On a drone's back a spray lance tilts up to 8° each way between two upright supports; this is the left one, 60 a year. The datum is the pivot, an M4 screw through the support's inner face. A second M4 screw, 40 mm behind it, moves with the lance and is tightened to lock the angle. The support stands on a flat plate 15 mm below the pivot. Two M3 screws hold it there, 10 mm outward of the inner face, one 51 mm ahead of the pivot and one 37 mm behind. Under proof load the locking screw pushes up or down with 123 N. Spray and rain reach it all the time.

An upright with a foot is one bend in sheet metal, and at 60 a year that costs no tooling. 5052 aluminium bends without cracking and stands up to wet work. It is 2 mm thick, with an inside radius of 2 mm.

The foot turns outward, where the M3 screws can be reached from above with the lance in place. It is 108 mm long, to take in both screws 88 mm apart.

The pivot has a 4.3 mm hole. The locking screw runs in a slot 4.5 mm wide, curved at 40 mm radius about the pivot, whose ends are the stops of the tilt. Friction under the screw head holds the 123 N, which is to be tested. Two 16 mm holes beside the pivot take out weight.

The model, in FreeCAD:

```python
"""Left cheek, the support of the brief.

The origin lies in the drone's middle plane, not at the pivot, which meets the inner face at (26, -45, 171).
Ahead is -y, outward +x and up +z.
"""

import FreeCAD as App
import Part
from FreeCAD import Vector
from math import cos, degrees, radians, sin, tan

M3_CLEAR = 3.4
M4_CLEAR = 4.3
STANDOFF_X = 36
STANDOFFS_Y = (-96, -8)
STANDOFF_Z = (140, 154)
PLATE_T = 2
PLATE_Y = (-104, 6)
CHEEK_X = 26
CHEEK_FOOT = 43
CHEEK_BEND_R = 2
PITCH_SLOT = 4.5
LANCE_Z, PIVOT_Y, CLAMP_PITCH, PIVOT_DROP, LANCE_TILT = 187, -45, 40, 16, 8


def outline(points):
    """A closed sketch through the corners; a third number is that corner's radius."""
    corners = [Vector(p[0], p[1], 0) for p in points]
    starts, ends, arcs = [], [], []
    for i, p in enumerate(points):
        corner = corners[i]
        start = end = corner
        arc = None
        if len(p) > 2:
            r = p[2]
            back = (corners[i - 1] - corner).normalize()
            ahead = (corners[(i + 1) % len(corners)] - corner).normalize()
            half = back.getAngle(ahead) / 2
            start = corner + back * (r / tan(half))
            end = corner + ahead * (r / tan(half))
            middle = corner + (back + ahead).normalize() * (r / sin(half) - r)
            arc = Part.Arc(start, middle, end).toShape()
        starts.append(start)
        ends.append(end)
        arcs.append(arc)
    edges = []
    for i, arc in enumerate(arcs):
        if arc:
            edges.append(arc)
        edges.append(Part.LineSegment(ends[i], starts[(i + 1) % len(starts)]).toShape())
    return Part.Face(Part.Wire(edges))


def disc(r, x, y):
    return Part.Face(Part.Wire(Part.makeCircle(r, Vector(x, y, 0))))


def arc_slot(r, a0, a1, width):
    def polar(radius, angle):
        return Vector(radius * cos(radians(angle)), radius * sin(radians(angle)), 0)

    inner, outer, middle = r - width / 2, r + width / 2, (a0 + a1) / 2
    return Part.Face(Part.Wire([
        Part.Arc(polar(outer, a0), polar(outer, middle), polar(outer, a1)).toShape(),
        Part.Arc(polar(outer, a1), polar(r, a1) + polar(width / 2, a1 + 90), polar(inner, a1)).toShape(),
        Part.Arc(polar(inner, a1), polar(inner, middle), polar(inner, a0)).toShape(),
        Part.Arc(polar(inner, a0), polar(r, a0) + polar(width / 2, a0 - 90), polar(outer, a0)).toShape(),
    ]))


SIDE_VIEW = App.Rotation(Vector(1, 1, 1), 120)               # sketch in y and z, extruded along x
STANDOFFS = [(STANDOFF_X, y) for y in STANDOFFS_Y]
CHEEK_Z, PIVOT_Z = STANDOFF_Z[1] + PLATE_T, LANCE_Z - PIVOT_DROP
CHEEK_Y = (PLATE_Y[0] + 1, PLATE_Y[1] - 1)


def cheek_outline():
    """The upright, in y and z, from where the bend ends."""
    low, swing = CHEEK_Z + PLATE_T + CHEEK_BEND_R, LANCE_TILT - degrees((PITCH_SLOT / 2 - 2.1) / CLAMP_PITCH)
    sheet = outline([(CHEEK_Y[0], low), (CHEEK_Y[1], low), (CHEEK_Y[1], LANCE_Z + 2, 6), (PIVOT_Y - 22, LANCE_Z + 2, 8), (CHEEK_Y[0], low + 5, 3)])
    openings = [
        disc(M4_CLEAR / 2, PIVOT_Y, PIVOT_Z),
        arc_slot(CLAMP_PITCH, -swing, swing, PITCH_SLOT).translated(Vector(PIVOT_Y, PIVOT_Z, 0)),
        disc(8, PIVOT_Y + CLAMP_PITCH / 2, PIVOT_Z + 3),
        disc(8, PIVOT_Y - CLAMP_PITCH / 2, PIVOT_Z + 3),
    ]
    return sheet.cut(openings).Faces[0]


def make_left_cheek():
    r, t = CHEEK_BEND_R, PLATE_T
    upright = cheek_outline()
    upright.Placement = App.Placement(Vector(CHEEK_X, 0, 0), SIDE_VIEW)
    upright = upright.extrude(Vector(t, 0, 0))

    centre = Vector(CHEEK_X + t + r, CHEEK_Y[0], CHEEK_Z + t + r)
    diagonal = Vector(-1, 0, -1).normalize()
    outer = [centre + Vector(-r - t, 0, 0), centre + diagonal * (r + t), centre + Vector(0, 0, -r - t)]
    inner = [centre + Vector(0, 0, -r), centre + diagonal * r, centre + Vector(-r, 0, 0)]
    bend = Part.Face(Part.Wire([
        Part.Arc(*outer).toShape(),
        Part.LineSegment(outer[2], inner[0]).toShape(),
        Part.Arc(*inner).toShape(),
        Part.LineSegment(inner[2], outer[0]).toShape(),
    ])).extrude(Vector(0, CHEEK_Y[1] - CHEEK_Y[0], 0))

    foot = outline([(centre.x, CHEEK_Y[0]), (CHEEK_FOOT, CHEEK_Y[0], 4), (CHEEK_FOOT, CHEEK_Y[1], 4), (centre.x, CHEEK_Y[1])])
    foot = foot.translated(Vector(0, 0, CHEEK_Z)).extrude(Vector(0, 0, t))
    foot = foot.cut([Part.makeCylinder(M3_CLEAR / 2, t + 2, Vector(x, y, CHEEK_Z - 1)) for x, y in STANDOFFS])

    return upright.multiFuse([bend, foot]).removeSplitter()


result = make_left_cheek()
Part.show(result)
```
